The knob of a camping pot's coffee press is an open cup of thin sheet, and this part closes it. Heights are from the cup's underside.

- The cup's rim is 25.9 mm across outside and ends 10.4 mm up. Below the rim the wall, 0.6 mm thick, slopes inward at 77° from level.
- Inside the cup a hub stands up to 6.4 mm.
- The part has to stay on for good, without a loose fastener, and leave no sharp edge to the fingers.
- A thumb pushes on it with up to 30 N.
- It sits in steam above a flame and gets wiped with sand and grit.
- It's the first thing a buyer sees, so it should look bright.
- We need 30,000 a year.

Stainless 304 takes a polish and stands heat and steam. At 0.5 mm it is thin enough for its edge to be rolled in after assembly. The cap is blanked, drawn, restruck and trimmed, then polished before it meets the knob.

It is a shallow lid, 27 mm across, with its top at 11 mm. The outer corner has a 0.9 mm radius, which is kind to the thumb and leaves a small inside corner for the cup's rim to seat in.

The skirt goes down past the rim and is rolled inward to an opening of 25.2 mm. That is 0.7 mm less than the rim's diameter, so the cap can't lift off, and the cut edge ends up hidden against the cup's wall. The finished band is 2.5 mm high. A thumb's push goes down into the cup's rim and not into the rolled edge.

The part in FreeCAD (millimetres):

```python
"""Knob cap. Its skirt is rolled in under the knob's flaring rim."""

import FreeCAD as App
import Part
from FreeCAD import Vector
from math import cos, radians

KNOB_D, KNOB_H, KNOB_BAND, KNOB_EDGE_R = 27, 11, 2.5, 0.9
CAP_T = 0.5

# Both bends share their centre radius and turn through 90 degrees
bend_x = KNOB_D / 2 - KNOB_EDGE_R
top_z = KNOB_H - KNOB_EDGE_R
low_z = KNOB_H - KNOB_BAND + KNOB_EDGE_R
inner_r = KNOB_EDGE_R - CAP_T
outer_mid = KNOB_EDGE_R * cos(radians(45))
inner_mid = inner_r * cos(radians(45))

# outside of the sheet
p1 = Vector(0, 0, KNOB_H)
p2 = Vector(bend_x, 0, KNOB_H)
p3 = Vector(KNOB_D / 2, 0, top_z)
p4 = Vector(KNOB_D / 2, 0, low_z)
p5 = Vector(bend_x, 0, low_z - KNOB_EDGE_R)
# inside of the sheet
p6 = Vector(bend_x, 0, low_z - inner_r)
p7 = Vector(bend_x + inner_r, 0, low_z)
p8 = Vector(bend_x + inner_r, 0, top_z)
p9 = Vector(bend_x, 0, top_z + inner_r)
p10 = Vector(0, 0, KNOB_H - CAP_T)

profile = [
    Part.LineSegment(p1, p2),
    Part.Arc(p2, Vector(bend_x + outer_mid, 0, top_z + outer_mid), p3),
    Part.LineSegment(p3, p4),
    Part.Arc(p4, Vector(bend_x + outer_mid, 0, low_z - outer_mid), p5),
    Part.LineSegment(p5, p6),
    Part.Arc(p6, Vector(bend_x + inner_mid, 0, low_z - inner_mid), p7),
    Part.LineSegment(p7, p8),
    Part.Arc(p8, Vector(bend_x + inner_mid, 0, top_z + inner_mid), p9),
    Part.LineSegment(p9, p10),
    Part.LineSegment(p10, p1),
]
wire = Part.Wire([curve.toShape() for curve in profile])
cap = Part.Face(wire).revolve(Vector(0, 0, 0), Vector(0, 0, 1), 360)

result = cap
Part.show(result)
```
